A welding positioner returns up to 500 A, at 60% duty, from its turning table to the welder's power source. This part is the fixed junction on the frame, between our lead and the customer's.

Datum is the midpoint between two stand-off insulators, one above the other on a steel wall:

- Insulators at ±75 mm, 24 across, 20 high, with M6 threads.
- Our lead ends in an M10 cable lug with a palm 30 mm high and 5 thick, leaving horizontally.
- The customer's lug goes under an M10 wing nut that sweeps a 50 mm circle. It is undone daily by hand, and its stud must not turn with it.

Nothing live may touch the wall. The spot is dusty but out of the spatter. Quantity: 120 a year.

Current sets the material and the section. A copper bar of 40 × 6 mm has 174 mm² left beside an 11 mm hole, so 500 A means 2.9 A/mm², and less on average at 60% duty.

The bar is 180 mm long, which leaves 15 mm beyond each insulator screw. Our lug bolts on at −30 and the customer's stud stands at +25. The 55 mm between them exceeds the 40 mm that the wing nut's sweep and half the lug's palm need.

The stud's hole is tapped M10. A bolt screwed in from behind is locked by its head and stays put when the wing nut is loosened. That head is 6.4 mm high and leaves more than 13 mm to the wall.

The bar is cut by laser with 5 mm corners and left bare, so that the lugs make clean contact.

The model, in build123d:

```python
"""Terminal bar. The return lead is bolted to it; the welder's work lead goes under the wing nut of a stud of its own."""

from build123d import *

BAR_W = 40
BAR_T = 6
TERMINAL_L = 180
TERMINAL_SCREW_VS, TERMINAL_LUG_V, TERMINAL_STUD_V = (-75, 75), -30, 25
CLEAR = {4: 4.5, 5: 5.5, 6: 6.6, 8: 9, 10: 11, 12: 13.5, 16: 17.5, 20: 22}
Z = Vector(0, 0, 1)
CUT = Mode.SUBTRACT
UP = (Align.CENTER, Align.CENTER, Align.MIN)


def at(origin, z=Z, x=None):
    return Location(Plane(origin, x_dir=x, z_dir=z))


def rods(d, starts, way, length, mode=Mode.ADD):
    with Locations(*(at(start, way) for start in starts)):
        Cylinder(d / 2, length, align=UP, mode=mode)


def disc(d, z0, z1, mode=Mode.ADD, points=((0, 0),)):
    rods(d, [(*p, min(z0, z1)) for p in points], Z, abs(z1 - z0), mode)


def holes(d, points, z0, z1):
    disc(d, z0, z1, CUT, points)


def rounded(u, v, radius, points=((0, 0),), plane=Plane.XY):
    with BuildSketch(plane) as shape:
        with Locations(*points):
            RectangleRounded(u, v, radius)
    return shape.sketch


with BuildPart() as bar:
    extrude(rounded(BAR_W, TERMINAL_L, 5), BAR_T)
    holes(CLEAR[6], [(0, v) for v in TERMINAL_SCREW_VS], 0, BAR_T)
    holes(CLEAR[10], [(0, TERMINAL_LUG_V)], 0, BAR_T)
    holes(10, [(0, TERMINAL_STUD_V)], 0, BAR_T)

result = bar.part
```
